Three sprung pins on a laboratory instrument are pulled out by hand, 5 mm against about 45 N at most, and each needs a grip on the end of its stem; that makes 90 grips a year. The stem ends in a shoulder with an M4 thread 8 mm long beyond it, the first 1.5 mm of which is relieved to Ø3. Counted from that shoulder, the nearest wall lies only 1.5 mm behind, so fingertips must find their room in front of it. Two of the three stand outside a cover that has to lift off over them through Ø26 holes.

Fingers pull from behind a rim, so the shape follows from the room they need. A Ø10 neck runs 5 mm out from the shoulder, and a cone then opens to a Ø24 rim at 9 mm. With the wall 1.5 mm behind the shoulder, that leaves 10.5 mm behind the rim for fingertips. Ø24 also passes the Ø26 hole with 1 mm all round, so the cover comes off with the grips in place.

The rim is 5 mm thick, with a 1 mm chamfer on its outer edge, and the whole grip is 14 mm long. The M4 thread is blind and 9 mm deep, so the 8 mm stem never bottoms and the grip seats on the shoulder.

It is turned from 6061-T6 bar, tapped and black anodised; 45 N is a light load for that thread.

CAD program (build123d, mm):

```python
"""Pin knob."""

from build123d import *

PITCH = {2: 0.4, 2.5: 0.45, 3: 0.5, 4: 0.7, 5: 0.8, 6: 1, 8: 1.25}
DRILL_POINT = 0.3  # height of a 118 degree point, times the diameter
ROD_THREAD = 8
KNOB_L = 14
PIN_KNOB_D = 24
DOWN = (Align.CENTER, Align.CENTER, Align.MAX)
UNDER = Rot(180, 0, 0)


def outline(*points):
    """Half section of a turned piece through the points (diameter, z)."""
    with BuildSketch(Plane.XZ) as section:
        with BuildLine():
            Polyline(*[(d / 2, z) for d, z in points], close=True)
        make_face()
    return section.sketch


def rims(part, *which):
    """The circular edges (diameter, z) about the z axis."""
    circles = part.edges().filter_by(GeomType.CIRCLE)
    return [e for e in circles for d, z in which if abs(2 * e.radius - d) < 0.001 and (e.arc_center - Vector(0, 0, z)).length < 0.001]


def bore(d, depth):
    Cylinder(d / 2, depth, align=DOWN, mode=Mode.SUBTRACT)


def drill(d, depth):
    point = Solid.make_cone(d / 2, 0, DRILL_POINT * d, Plane((0, 0, -depth), z_dir=(0, 0, -1)))
    add(Solid.make_cylinder(d / 2, depth, Plane((0, 0, 0), z_dir=(0, 0, -1))).fuse(point), mode=Mode.SUBTRACT)


def tap(m, depth):
    """Blind thread; the core hole goes two pitches further."""
    bore(m, depth)
    drill(m - PITCH[m], depth + 2 * PITCH[m])


with BuildPart() as knob:
    revolve(outline((0, 0), (10, 0), (10, 5), (PIN_KNOB_D, 9), (PIN_KNOB_D, KNOB_L), (0, KNOB_L)))
    chamfer(rims(knob, (PIN_KNOB_D, KNOB_L)), 1)
    with Locations(UNDER):
        tap(4, ROD_THREAD + 1)

result = knob.part
```
